Six of these hold a formed plastic cover, about 1 kg with a 3.1 mm wall, to a flat steel plate on a robot's turret. Each stands on the plate just inside the cover, whose side leans inward by 3°, and takes an M5 × 12 screw driven square through that side 10 mm above the plate. The cover reaches down past the plate's edge: level with the plate's top, its inner side is 2.5 mm outside that edge. The cover comes off for every belt check. Yearly need: 180.

The screw must pull the cover flat against its support, or the plastic will bend and crack round the hole. The block's face therefore has to lean by the same 3° as the cover. I get that from the foot: the block is sawn from flat bar with its foot 3° off square, so once welded on the plate it leans by itself. No face needs milling.

Mild steel S235 welds to the plate and holds a thread through repeated opening. The M5 thread runs right through the 16 mm depth, of which the 12 mm screw uses about 9 mm. The block is 15 mm wide and about 20 mm tall, which puts the hole near the middle of its face and leaves a 15 × 16 mm foot. To meet the cover, the block overhangs the plate's edge by 2.5 mm, so 15 × 13.5 mm of the foot stands on the plate. It is welded along the back and both sides, and not under the overhang.

The model, in build123d:

```python
"""Cover block. z = 0 lies against the cover, and x points up from the plate, with x = 0 on the screw's axis; the foot is sawn to the cover's draft."""

import math
from types import SimpleNamespace
from build123d import *

MAIN = SimpleNamespace(frame=80, pilot=70, circle=90, screw=6, shaft=19, motor=126, gear_d=90, gear=85, nose=50, face_circle=96, face_screw=6, out=25, stub=40, plate=8,
                       clutch_d=90, clutch=52, port=26, disc=60, gap=1, bore=25, pitch=8, teeth=30, row=25, belt=21, length=34, hub=44, end_screw=8)
SMALL = SimpleNamespace(frame=60, pilot=50, circle=70, screw=5, shaft=14, motor=100, gear_d=64, gear=68, nose=36, face_circle=54, face_screw=4, out=16, stub=32, plate=6,
                        clutch_d=66, clutch=44, port=33, disc=38, gap=0.5, bore=15, pitch=5, teeth=48, row=15, belt=12, length=32, hub=28, end_screw=5)
ENCODER = 10
MAIN.seat, SMALL.seat = (size.plate + size.clutch + ENCODER + size.gap for size in (MAIN, SMALL))
COVER_WALL = 3.1
COVER_DRAFT = 3
COVER_SCREW_UP = 10
COVER_BLOCK = (20, 15, 16)
BASE = (Align.CENTER, Align.CENTER, Align.MIN)
ORIGIN = [(0, 0)]


def block(x0, x1, y0, y1, z0, z1, mode=Mode.ADD):
    with Locations(((x0 + x1) / 2, (y0 + y1) / 2, (z0 + z1) / 2)):
        Box(abs(x1 - x0), abs(y1 - y0), abs(z1 - z0), mode=mode)


def bosses(d, points, z0, z1, on=Location(), mode=Mode.ADD):
    with Locations(*[on * Location((x, y, min(z0, z1))) for x, y in points]):
        Cylinder(d / 2, abs(z1 - z0), align=BASE, mode=mode)


def holes(d, points, z0, z1, on=Location()):
    bosses(d, points, z0, z1, on, Mode.SUBTRACT)


BLOCK_FOOT = (MAIN.plate + COVER_WALL * math.sin(math.radians(COVER_DRAFT))) / math.cos(math.radians(COVER_DRAFT)) - MAIN.plate - COVER_SCREW_UP

length, width, depth = COVER_BLOCK
with BuildPart() as piece:
    block(-length, length - COVER_SCREW_UP, -width / 2, width / 2, -depth, 0)
    split(bisect_by=Plane((BLOCK_FOOT, 0, 0), z_dir=(math.cos(math.radians(COVER_DRAFT)), 0, math.sin(math.radians(COVER_DRAFT)))), keep=Keep.TOP)
    holes(5, ORIGIN, -depth, 0)

result = piece.part
```
